In a robot's forearm, one motor at the rear drives a small bevel gear in the wrist, more than a metre away. You design the shaft between them. It runs inside a 25 mm bore that turns independently.

All positions are in mm from the crossing point of the bevel gear axes, measured rearward. The gear has a 20 mm bore, from 19.5 to 40, and the shaft may stand out 2.5 in front of it. Bearings of 20 bore sit at 40 to 54 and 1,055 to 1,069. A sealing ring runs on the shaft at 55 to 59. A plain bush of 20.08 bore steadies the shaft at 545 to 565. Ring and bush sit in the tube around the shaft, which is 35 mm outside and has its own bearings centred at 90 and 1,024. The motor's bellows coupling clamps the shaft from 1,069 to 1,103, and the motor's own shaft ends at 1,115.

The motor gives 20 N m continuously and 61 at peak, at up to 3,000 rpm, reversing all day. A reducer of 214 : 1 follows the gears. Neither end may slip. 300 robots a year take one each.

The bearings set 20 mm, and nothing along the way needs another size. The shaft is therefore hardened shafting bought ground to k5 and sawn to 1,090 mm.

**Strength.** Two keyseats, 6 × 20 and 3.5 deep, hold gear and coupling. Taking only the 16.5 mm left beneath them, peak torque gives 16 × 61,000 / (π × 16.5³) = 69 N/mm². The gear also bends the shaft. Its teeth push with 61,000 / 21.5 = 2,840 N, 17.5 mm in front of the keyseat's end, which gives 32 × 2,840 × 17.5 / (π × 16.5³) = 113 N/mm². Together that is √(113² + 3 × 69²) = 165 N/mm², about half of the roughly 330 at which the soft core of such shafting yields. But the bending reverses with every turn, so fatigue decides. On the full 20 mm, bending and torsion are 63 and 39 N/mm², and the keyseat's notch raises them about 2.5 and 1.5 times, which gives √(158² + 3 × 58²) = 187 N/mm². The core endures roughly 250, so it would last even if every turn were made at peak torque.

**Twist.** Over 1,062 mm between the keys, 61 N m winds the shaft by about 3°. Behind the 214 : 1 reducer that is 0.014° at the joint.

**Whirling.** On its end bearings alone the shaft would whirl at about 2,400 rpm, below its running speed. It depends on the bush at mid span, so the surface stays smooth and unbroken there. The tube that holds the bush bends too, so with the bush I estimate 4,700 rpm, still to be tested.

Both ends have 1.5 mm lead-ins, because a bearing is pressed on over each, and the rear end is threaded through the sealing ring and the bush blind.

CAD program (CadQuery, mm):

```python
"""A5 shaft."""

import cadquery as cq

ARM_LENGTH = 1025
K5 = 0.01  # onto a shaft that takes a bearing's inner ring
KEY_WIDTH = 6
KEY_LENGTH = 20
KEY_SUNK = 3.5
BULKHEAD = 200
CROSS_Y = 232
SMALL_MITRE_KEY = 29
SHAFT_FROM = 17
PULLEY_LENGTH = 38
COUPLING_KEY = 22


def keyseats(d, places):
    """Keyseats on the +x side of a shaft along z."""
    return (
        cq.Workplane("YZ")
        .workplane(offset=d / 2 - KEY_SUNK)
        .pushPoints([(0, z) for z in places])
        .slot2D(KEY_LENGTH, KEY_WIDTH, 90)
        .extrude(KEY_SUNK + 1)
    )


APEX_TO_ARM = ARM_LENGTH - CROSS_Y  # the long shafts are measured from the apex of the first bevel pairs
COUPLING_FROM = APEX_TO_ARM + BULKHEAD + 2 * PULLEY_LENGTH

d = 20
low = SHAFT_FROM
high = COUPLING_FROM + 38
keys = (SMALL_MITRE_KEY, COUPLING_FROM + COUPLING_KEY)
lead_in = 1.5

shaft = (
    cq.Workplane("XY", origin=(0, 0, low))
    .circle((d + K5) / 2)
    .extrude(high - low)
    .faces("<Z or >Z")
    .edges()
    .chamfer(lead_in)
)

result = shaft.cut(keyseats(d, keys))
```
